- Keeps fingers and loose cable out of a fan that draws air in through the lid of a drone's computer box.
- Datum: fan axis, on the lid's outer face.
- Lid opening and fan bore: 47.2 across. The fan's hub is 25 across, and its blades turn 2.9 below the datum.
- Four M3 fan screws at radius 28.3, 90° apart. Two of them have their heads on the guard; on the other two stand spacers, 6 across.
- The fan cools 31 W, so the guard should block little of its bore.
- Dry outdoor air. 60 a year.

Fingers set the gaps and the fan sets how much may be filled. I use three rings of slots, 3.8 mm wide. Through slots of 4.2 to 4.6 mm a fingertip could reach the blades, which turn 5.4 mm below the guard's upper face, where ISO 13857 asks for 10 mm behind slots of 4 to 6 mm. Behind slots of 3.8 mm, 2 mm is enough. They run from radius 8 to 11.8, 13.9 to 17.7 and 19.8 to 23.6. The ribs between them are 2.1 mm wide, and four 2 mm spokes hold them. A solid disc of 16 mm in the middle costs little air, since the fan's hub lies behind it. About 1,040 mm² stays open; the wider slots would leave 1,190 mm².

The spokes stand at 45° to the screws. The outer ring is 72 mm across, so there is full material round each 3.4 mm screw hole and under the spacers. It is 2.5 mm thick, with a 1.5 mm chamfer on its upper edge.

Ribs this fine sinter well in PA12 and need no tool.

The model, in build123d:

```python
"""Fan guard."""

import math
from build123d import *

M3_CLEAR = 3.4
GUARD_D = 72
GUARD_T = 2.5
FAN_P = 40
FAN_BORE = 47.2
FAN_R = FAN_P / math.sqrt(2)
CUT = Mode.SUBTRACT
ON = (Align.CENTER, Align.CENTER, Align.MIN)


def sin(a):
    return math.sin(math.radians(a))


def cos(a):
    return math.cos(math.radians(a))


def turned(a, x, y=0):
    """The point x, y turned by a about the origin."""
    return x * cos(a) - y * sin(a), x * sin(a) + y * cos(a)


def circle_of(pcd, count, start=0):
    return [turned(start + 360 * k / count, pcd / 2) for k in range(count)]


def upright(d, spots, z0, z1, mode=Mode.ADD):
    with Locations(*[(x, y, min(z0, z1)) for x, y in spots]):
        Cylinder(d / 2, abs(z1 - z0), align=ON, mode=mode)


FAN_SPOTS = circle_of(2 * FAN_R, 4)

with BuildPart() as p:
    Cylinder(GUARD_D / 2, GUARD_T, align=ON)
    chamfer(p.edges().group_by(Axis.Z)[-1], 1.5)
    with BuildSketch():
        Circle(FAN_BORE / 2)  # three rings of slots between four spokes; 3.8 wide, to keep fingertips out
        for outer, inner in ((19.8, 17.7), (13.9, 11.8), (8, 0)):
            Circle(outer, mode=CUT)
            if inner:
                Circle(inner)
        with PolarLocations(0, 2, 45, 180):
            Rectangle(FAN_BORE + 2, 2, mode=CUT)
    extrude(amount=GUARD_T, mode=CUT)
    upright(M3_CLEAR, FAN_SPOTS, 0, GUARD_T, CUT)

result = p.part
```
